- Covers the joint between stem and grip on an opera-glass handle, and is the part that strikes the handle's stops.
- z = 0 at the stem's shoulder, positive toward the grip's tip.
- Stem: Ø5.4 up to the shoulder, then a Ø5 brass tang.
- Grip: tenon Ø11.3 from z = 2.2 to 8.5. Behind it the grip's end face is Ø13.2.
- Stops: the edge of a fixed pad stands 6.25 mm to the side of the handle's axis and 1.8 mm behind it, at each end of the swing. It can touch from the shoulder to z = 3.5.
- Stop force: about 136 N.
- Polished look, indoor use.
- 300 needed yearly, one per handle.

The stops settle the outside: a point 6.25 mm to the side and 1.8 mm behind the axis lies 6.5 mm from it, so the ferrule is Ø13. That also suits the grip's Ø13.2 end.

It is a small cup turned from C360 brass bar and polished. The floor is 2 mm thick, so nearest the stem the pads strike solid metal. They also reach a little past it, where the glued tenon backs the 0.75 mm wall.

The Ø5.1 hole leaves 0.05 mm all round the tang for solder. The shoulder behind it bears on a ring only 0.15 mm wide, so it locates the ferrule and the solder holds it.

The Ø11.5 bore is 6.5 mm deep, which gives the tenon 0.1 mm of glue all round and 0.2 mm at the floor. The edge at the stem end is rounded to 0.8 mm.

CAD program (FreeCAD, mm):

```python
"""Ferrule."""

import FreeCAD as App
import Part
from FreeCAD import Vector

FERRULE_D, FERRULE_L, FERRULE_ROUND = 13, 8.5, 0.8
FERRULE_BORE = 11.5
FERRULE_FLOOR = 2
FERRULE_HOLE = 5.1

ferrule = Part.makeCylinder(FERRULE_D / 2, FERRULE_L)
bottom_edges = [e for e in ferrule.Edges if e.BoundBox.ZMax < 0.01]
ferrule = ferrule.makeFillet(FERRULE_ROUND, bottom_edges)

bore = Part.makeCylinder(
    FERRULE_BORE / 2, FERRULE_L - FERRULE_FLOOR, Vector(0, 0, FERRULE_FLOOR)
)
hole = Part.makeCylinder(FERRULE_HOLE / 2, FERRULE_L)

result = ferrule.cut(bore).cut(hole)
Part.show(result)
```
